An upright shaft brings the drive down to the wheel of a competition robot. Heights are on its own axis, from the wheel axle's level.

- 18 to 23 mm: ball bearing 8 × 16 × 5, in which the shaft slides.
- 23 to 23.5 mm: shim ring 8 × 14 × 0.5, round the shaft and under the pinion.
- 23.6 to 40.75 mm: hardened bevel pinion with a 9.525 mm hexagon bore, put on from below. Its teeth push it up with 54 N and sideways with 493 N at 29.5 mm.
- 52.5 to 59.6 mm: bearing with a 10.25 mm bore, to be a press fit; the shaft enters it from below.
- From 59.6 mm: hardened gear, same hexagon, 10.1 mm long, held by a #12-24 × 5/8 in countersunk screw. It pushes sideways with 459 N at 65 mm.

Peak torque is 4.6 N m, in both directions. The wheel's side passes 8.4 mm from the axis. Grease and carpet dust. 1,000 a year.

Two hardened gears drive through hexagons, the upper one over only 6.4 mm of length, and the torque reverses. Their edges would bruise aluminium, so the shaft is 42CrMo4, turned, with the flats milled after.

The worst place is the lower hexagon at the pinion. About 4.3 N m of bending and 4.6 N m of torque in 9.44 mm across flats give some 70 MPa, which is low for this steel.

A 12.7 mm collar fills the space from 40.75 to 52.5 mm. Its lower face stops the pinion, which the teeth push upward, and its upper face stops against the upper bearing. It clears the wheel by 2 mm.

The journals are 7.99 mm at the foot, to slide, and 10.256 mm above, to press. The upper hexagon is milled from the same diameter, so the bearing passes over it.

The shaft ends 3.7 mm below the gear's top, so the screw's head draws on the gear and not on the shaft. Its thread is 14 mm deep.

The model, in build123d:

```python
"""Intermediate shaft."""

import math
from build123d import *

INCH = 25.4
CUT = Mode.SUBTRACT
BREAK = 0.4  # lead-in on seats and shaft ends
PINION_PLAY = 0.1


def polar(r, angle, about=(0, 0)):
    return about[0] + r * math.cos(math.radians(angle)), about[1] + r * math.sin(math.radians(angle))


def heading(a, b):
    return math.degrees(math.atan2(b[1] - a[1], b[0] - a[0]))


def journal(bearing):
    """The radius of a shaft that is pressed into a bearing, k6. The R188 is not on this shaft."""
    return (bearing[0] + (0.008 if bearing == R188 else 0.006)) / 2


def sliding(bearing):
    """The radius of a shaft that floats in a bearing, g6."""
    return bearing[0] / 2 - 0.005


NO12 = (5.49, 1.058)
B688 = (8, 16, 5, 10.6, 14.2)
R188 = (INCH / 4, INCH / 2, 4.76, 8.4, 11)
FR6 = (10.25, 0.875 * INCH, 7.14, 13.6, 19.4)
SHIM = (8, 14, 0.5)
WHEEL_D = 4 * INCH
AXLE_Z = WHEEL_D / 2
FACE = 9.5
HEX_SHAFT = 9.44
HEX_CORNERS = 10.7
LOWER_GEAR_Z = 111
BEVEL_MODULE = 1.5
BEVEL_PINION = 15
BEVEL_GEAR = 45
BEVEL_CONE = BEVEL_MODULE * math.hypot(BEVEL_PINION, BEVEL_GEAR) / 2
MID_BEARING_Z = 103.3
FOOT_Z = 23


def broken(points):
    """A turned profile (r, z); a third number chamfers that corner."""
    out = []
    for k, p in enumerate(points):
        sides = (points[k - 1], points[(k + 1) % len(points)])
        out += [polar(p[2], heading(p, q), p) for q in sides] if len(p) > 2 else [p]
    return out


def half(points, plane=Plane.XZ):
    with BuildSketch(plane) as section:
        Polygon(*broken(points), align=None)
    return section.sketch


def rods(places, d, z0, z1, mode=Mode.ADD):
    with Locations(*((p[0], p[1], (z0 + z1) / 2) for p in places)):
        Cylinder(d / 2, abs(z1 - z0), mode=mode)


def holes(places, d, z0, z1):
    rods(places, d, z0, z1, CUT)


def hexagon(flats, corner=0):
    with BuildSketch() as section:
        RegularPolygon(flats / 2, 6, major_radius=False)
        if corner:
            fillet(section.vertices(), corner)
    return section.sketch


def hex_flats(z0, z1):
    """Mills the six flats on a turned shaft."""
    with BuildSketch(Plane.XY.offset(z0)) as waste:
        Circle(HEX_CORNERS)
        add(hexagon(HEX_SHAFT), mode=CUT)
    extrude(waste.sketch, amount=z1 - z0, mode=CUT)


def bevel_point(teeth, mate, height, across=0):
    """A point on a bevel gear's back cone, so far over the pitch cone. The apex is the origin, the gear lies below it."""
    cone = math.atan2(teeth, mate)
    return Vector(BEVEL_CONE * math.sin(cone) + height * math.cos(cone), across, height * math.sin(cone) - BEVEL_CONE * math.cos(cone))


MID_GEAR_Z = MID_BEARING_Z + FR6[2]
MID_GEAR_H = LOWER_GEAR_Z + FACE - MID_GEAR_Z
PINION_BACK = bevel_point(BEVEL_PINION, BEVEL_GEAR, 0)  # the teeth end flat where the pitch cone does
PINION_NOSE = FOOT_Z + SHIM[2] + PINION_PLAY  # from the apex; the teeth push the pinion up against the shaft's collar
PINION_HUB_L = 7
PINION_END = PINION_HUB_L - PINION_BACK.Z
MID_COLLAR, MID_JOURNAL = PINION_END, (MID_BEARING_Z - AXLE_Z, MID_GEAR_Z - AXLE_Z)
MID_END, MID_THREAD_L = MID_JOURNAL[1] + MID_GEAR_H - 3.7, 14
MID_SHAFT = [(0, FOOT_Z - B688[2]), (sliding(B688), FOOT_Z - B688[2], BREAK), (sliding(B688), PINION_NOSE + 0.2), (FR6[0] / 2, PINION_NOSE + 0.2, 0.7), (FR6[0] / 2, MID_COLLAR),
             (INCH / 4, MID_COLLAR, 0.2), (INCH / 4, MID_JOURNAL[0], 0.2), (journal(FR6), MID_JOURNAL[0]), (journal(FR6), MID_END, 0.7), (0, MID_END)]

with BuildPart() as shaft:
    revolve(half(MID_SHAFT), Axis.Z)
    hex_flats(PINION_NOSE, MID_COLLAR)
    hex_flats(MID_JOURNAL[1], MID_END)
    holes([(0, 0)], NO12[0], MID_END - MID_THREAD_L, MID_END)

result = shaft.part
```
